- Closes the opening under a bench reader through which the laboratory changes optical filters. It also keeps room light and fingers away from the filter wheel.
- The opening is 38 x 56 mm in a flat plastic underside. From its centre, M3 threads lie 33 mm away each way along the 56 mm direction.
- The reader stands on feet 6 mm high; cover and screw heads must stay clear of the bench.
- Inside, the lamp unit ends 4 mm above the underside.
- Room on the underside: 70 mm across the opening's short side.
- A hand lifting the 2.6 kg reader may bear on the cover with its whole weight, 26 N.
- Taken off and refitted by laboratory staff; wiped with water and 70% ethanol.
- 1,500 a year.

A flat plate does this job, so it is cut by laser from 2 mm aluminium 5052 and needs no mould. Black anodising protects it from wiping and keeps its inner face from reflecting lamp light.

At 58 x 76 mm it laps the opening by 10 mm on every side. Light would have to creep through that flat joint to get in. Two 3.4 mm holes, 66 mm apart, take M3 screws, so staff need only one screwdriver.

The plate and a 2.4 mm screw head take 4.4 mm of the 6 mm under the reader, leaving 1.6 mm above the bench. With 26 N in the middle of the 38 mm span, a strip 38 mm wide sees 26 x 38 / 4 = 247 N mm, or about 10 MPa, far below what this alloy bears. The corners are rounded to 5 mm for the hands that lift the reader.

The part in OpenSCAD (millimetres):

```openscad
// Hatch cover. Comes off, with the reader on its back, to change filters.

$fn = 96;

HATCH_W = 38;
HATCH_L = 56;
HATCH_LAP = 10;
HATCH_SCREWS = [[0, -33], [0, 33]];
DECK_T = 2;
CORNER_R = 5;
SCREW_D = 3.4;
eps = 0.01;

// A rectangle with rounded corners, centred on the origin.
module area(size, radius) {
    offset(r = radius)
        square([size.x - 2 * radius, size.y - 2 * radius], center = true);
}

module holes(d, z0, z1, at) {
    for (p = at)
        translate([p.x, p.y, z0 - eps])
            cylinder(d = d, h = z1 - z0 + 2 * eps);
}

difference() {
    linear_extrude(DECK_T)
        area([HATCH_W + 2 * HATCH_LAP, HATCH_L + 2 * HATCH_LAP], CORNER_R);
    holes(SCREW_D, 0, DECK_T, HATCH_SCREWS);
}
```
